120 a year are needed of the bracket on which a truck's sprung wheel arm pivots. It stands on a steel pad inside the chassis, and the whole wheel drive must lift out upwards with it.

Datum: the pad's top face, under the pivot.
- Pivot axis 32 above the pad, crosswise, on a 16 mm steel pin that must not turn.
- The arm's bushed end is 63.2 wide over its flanges and 32 in diameter. The arm itself is a 10 mm plate in the middle, reaching 22 below the axis at its round end and 21 along the rest, which runs forward. It swings 2.85 degrees up and down.
- The pad is 80 wide. It has four M8 threads, 30 fore and aft and 20 to each side, and two 8 mm dowels on the centre line, 30 fore and aft.
- Tools reach it only from above.
- Each side takes up to 1.2 kN from the pin, fore and aft or up and down.
- Dry indoor use, with floor dust.

A U-shaped section gives two cheeks and a base in one piece, 80 wide and 55 deep with 8 mm walls. Rolled channel doesn't come in this size: the standard 80 one is only 45 deep, and its flanges taper. So I saw 84 mm lengths from solid steel bar and mill them to the U. Nothing is welded, and the two pin holes are reamed in line in one pass. The inside width is 64, which leaves the arm 0.8 of side play.

The channel lies on its back. Its base has four 9 mm holes for the M8 screws and two 8 mm dowel holes. The screws stand 30 from the pivot, beyond the 16 radius of the arm's end, and beside the arm plate, so a key reaches them straight from above. The base leaves 24 under the axis for an arm that needs 23 at full droop.

Pin pressure is low: 1200 N on 16 x 8 mm is 9.4 MPa. The cheeks rise 15 mm above the pin hole, and one has an M4 thread down through its edge for a set screw that stops the pin turning. Zinc plating keeps off rust; the reamed holes are masked.

CAD program (CadQuery, mm):

```python
"""Clevis. The origin is on the pad's top face, under the pivot; x points to the left, y up and z forward."""

import cadquery as cq

WEB = 5
PLATE = 10
LEAD_IN = 0.5
CLEAR = {3: 3.4, 4: 4.5, 5: 5.5, 6: 6.6, 8: 9, 10: 11, 12: 13.5}
SKIRT_Z = 28
FLOOR_Z = SKIRT_Z + WEB
WHEEL_D = 150
AXLE_Z = WHEEL_D / 2
CLEVIS, CLEVIS_BOLTS, CLEVIS_DOWEL = (80, 55, 8, 84), (20, 30), (8, 16)  # width, depth, wall, length
PAD_TOP = FLOOR_Z + PLATE
PIN_SCREW = ((CLEVIS[0] - CLEVIS[2]) / 2, 16)  # in the middle of a cheek; its length
PIN_D = 16


def channel(width, depth, wall):
    """A channel's section, its back on the x axis."""
    half = [(width / 2, 0), (width / 2, depth), (width / 2 - wall, depth), (width / 2 - wall, wall)]
    return half + [(-u, v) for u, v in reversed(half)]


width, depth, wall, length = CLEVIS
bolt_x, bolt_z = CLEVIS_BOLTS
pivot_y = AXLE_Z - PAD_TOP

clevis = (
    cq.Workplane("XY")
    .polyline(channel(width, depth, wall))
    .close()
    .extrude(length / 2, both=True)
    .copyWorkplane(cq.Workplane("ZY", origin=(-width / 2, pivot_y, 0)))
    .pushPoints([(0, 0)])
    .cskHole(PIN_D, PIN_D + 2 * LEAD_IN, 90, depth=width)
    .copyWorkplane(cq.Workplane("XZ"))
    .rarray(2 * bolt_x, 2 * bolt_z, 2, 2)
    .hole(CLEAR[8], wall)
    .copyWorkplane(cq.Workplane("XZ"))
    .pushPoints([(0, -bolt_z), (0, bolt_z)])
    .cskHole(CLEVIS_DOWEL[0], CLEVIS_DOWEL[0] + 2 * LEAD_IN, 90, depth=wall)
    .copyWorkplane(cq.Workplane("ZX", origin=(PIN_SCREW[0], depth, 0)))
    .pushPoints([(0, 0)])
    .hole(4, depth - pivot_y)  # holds the pin against turning
)

result = clevis
```
